The nose of a racing quadcopter's lower plate hits gates and ground first, and its laminate edge splits if struck bare. Design the piece that covers it. Heights count from the plate's underside, and y from the craft's centre, nose negative. The plate is 2 mm thick, its front edge bows from y = −59.3 at the middle to rounded corners at x = ±13.8. Two M2.5 x 8 screws, with heads 4.7 mm wide and 1.4 mm high, come up at (±11, −55) into posts above the plate and need at least 4 mm of thread there. The floor is 4 mm below the underside, and the camera's rim swings down to 2.6 mm above the underside. Frontal knocks reach 50 N. Yearly need: 1,000.

PA6 takes repeated blows without splitting, and 1,000 a year pays for a small mould. The body is a 2.2 mm slab under the plate, held by the two post screws. A lip rises 2 mm in front of the edge, level with the plate's top and below the camera's swing. A 1.6 mm lip would leave the top 0.4 mm of the plate's 2 mm edge bare, where a thin rail coming in over the lip could still split it. The camera's rim clears the lip by 2.6 − 2 = 0.6 mm.

The lip is about 1.2 mm thick at the middle and has 0.2 mm of play to the plate. A blow closes that play, and the plate's edge then backs the lip up, so it does not have to bend alone. It stops at y = −56.8, just round the corners, where it has thinned to about 0.7 mm.

Each screw sits in a 5 mm recess over a 1 mm floor, which leaves 8 − 1 − 2 = 5 mm of thread in the post. The recess is 1.2 mm deep, so the heads stand 0.2 mm proud and will scuff. The sole is slightly smaller than the top and the lip tapers by 2 degrees, so the piece leaves the mould.

CAD program (CadQuery, mm):

```python
"""Bumper. z = 0 is the face under the lower plate; the lip stands up in front of the plate's edge."""

import cadquery as cq

POST_HOLE = 2.7
POST_X, NOSE_Y = 11, -55
NOSE_POSTS = [(POST_X, NOSE_Y), (-POST_X, NOSE_Y)]
LOWER_OUTLINE = [(0, -60, 45), (13.8, -57.6, 2.5), (13.8, -31, 25), (18, -22.3, 4), (25.5, -17, 5), (14.5, 0, 18), (25, 17.5, 5), (17, 23.5, 5), (0, 10.5, 5)]
BUMPER_TOP = [(0, -61.4, 45), (14.4, -58.9, 2), (14.4, -51.4, 2.5), (7.4, -51.4, 2), (4.5, -54.6, 3)]
BUMPER_SOLE = [(0, -61.1, 45), (14.2, -58.6, 2), (14.2, -51.6, 2.5), (7.6, -51.6, 2), (4.7, -54.8, 3)]
LIP_END, LIP_PLAY, LIP_DRAFT = -56.8, 0.2, 2
BUMPER_T, LIP_H, BUMPER_FLOOR, BUMPER_RECESS = 2.2, 2, 1, 5              # the lip is as high as the plate is thick


def rounded(corners):
    """A closed outline through corners (x, y, radius)."""
    points = [cq.Vector(x, y, 0) for x, y, _ in corners]
    face = cq.Face.makeFromWires(cq.Wire.makePolygon(points, close=True))
    for point, (_, _, radius) in zip(points, corners):
        if radius:
            corner = min(face.Vertices(), key=lambda v: (v.Center() - point).Length)
            face = face.fillet2D(radius, [corner])
    return face.outerWire()


def other_side(corners):
    return [(-x, y, r) for x, y, r in corners]


def whole(half):
    return half + other_side([c for c in half[::-1] if c[0]])


def both_sides(half):
    return rounded(whole(half))


top = both_sides(BUMPER_TOP)
sole = both_sides(BUMPER_SOLE).moved(cq.Location(cq.Vector(0, 0, -BUMPER_T)))
body = cq.Workplane(obj=cq.Solid.makeLoft([top, sole], True))

lip_outline = (
    cq.Sketch()
    .face(top)
    .face(both_sides(LOWER_OUTLINE).offset2D(LIP_PLAY)[0], mode="s")
    .push([(0, LIP_END + 10 / 2)])
    .rect(40, 10, mode="s")
    .reset()
)
lip = cq.Workplane("XY").placeSketch(lip_outline).extrude(LIP_H, taper=LIP_DRAFT)

under = cq.Workplane("XY", origin=(0, 0, -BUMPER_T)).pushPoints(NOSE_POSTS)
holes = under.circle(POST_HOLE / 2).extrude(BUMPER_T)
recesses = under.circle(BUMPER_RECESS / 2).extrude(BUMPER_T - BUMPER_FLOOR)

result = body.union(lip).cut(holes).cut(recesses)
```
